A small track roller turns on two ball bearings on a fixed axle between two uprights. One of these parts fills the gap between each bearing and its upright, and passes on the axle nut's clamping force. Distances are from the roller's middle, along the axle.

- Axle: 19.98 mm in diameter.
- Bearing: outer side at 15; its inner ring is 27 mm outside. The rest of the bearing turns and mustn't be touched.
- Upright: inner face at 45. This part is slipped in from above once the roller is between the uprights, and the nuts then draw the uprights in.
- Clamping force: up to 20 kN. The part stands still.
- Wet and muddy.
- Yearly need: 600.

Turned from steel tube, this is a plain ring whose length matters most. The gap is 30 mm and the sleeve is 29.7, so the sleeve slips in freely and each nut has only 0.3 mm to close.

The outside is 26 mm, half a millimetre a side within the bearing's inner ring, so it can't rub on the seal or the outer ring. The bore of 20.2 slides over the axle by hand.

Both ends have 0.4 mm chamfers. The faces between them keep about 150 mm², which puts 20 kN at 131 MPa; S235 bears that. Zinc plating keeps the sleeve from rusting to the axle.

The part in FreeCAD (millimetres):

```python
"""Top roller sleeve. Its origin is the end that lies on the bearing, 15 from the roller's middle; z runs out to the upright."""

import FreeCAD as App
import Part
from FreeCAD import Vector

TOP_BEARING = (20, 42, 12, 27)  # 6004 2RS C3
TOP_SEAT = 3  # inner faces of its bearings
LUG_PLAY = 0.3
TOP_SLEEVE_D = 26
TOP_LUG_Y = 45


def ring(bore, d, length, edge=0.0):
    part = Part.makeCylinder(d / 2, length).cut(Part.makeCylinder(bore / 2, length))
    if edge:
        circles = [e for e in part.Edges if isinstance(e.Curve, Part.Circle)]
        part = part.makeChamfer(edge, circles)
    return part


TOP_SLEEVE = (TOP_BEARING[0] + 0.2, TOP_SLEEVE_D, TOP_LUG_Y - LUG_PLAY - TOP_SEAT - TOP_BEARING[2])
SLEEVE_EDGE = 0.4


def make_top_sleeve():
    return ring(*TOP_SLEEVE, SLEEVE_EDGE)


result = make_top_sleeve()
Part.show(result)
```
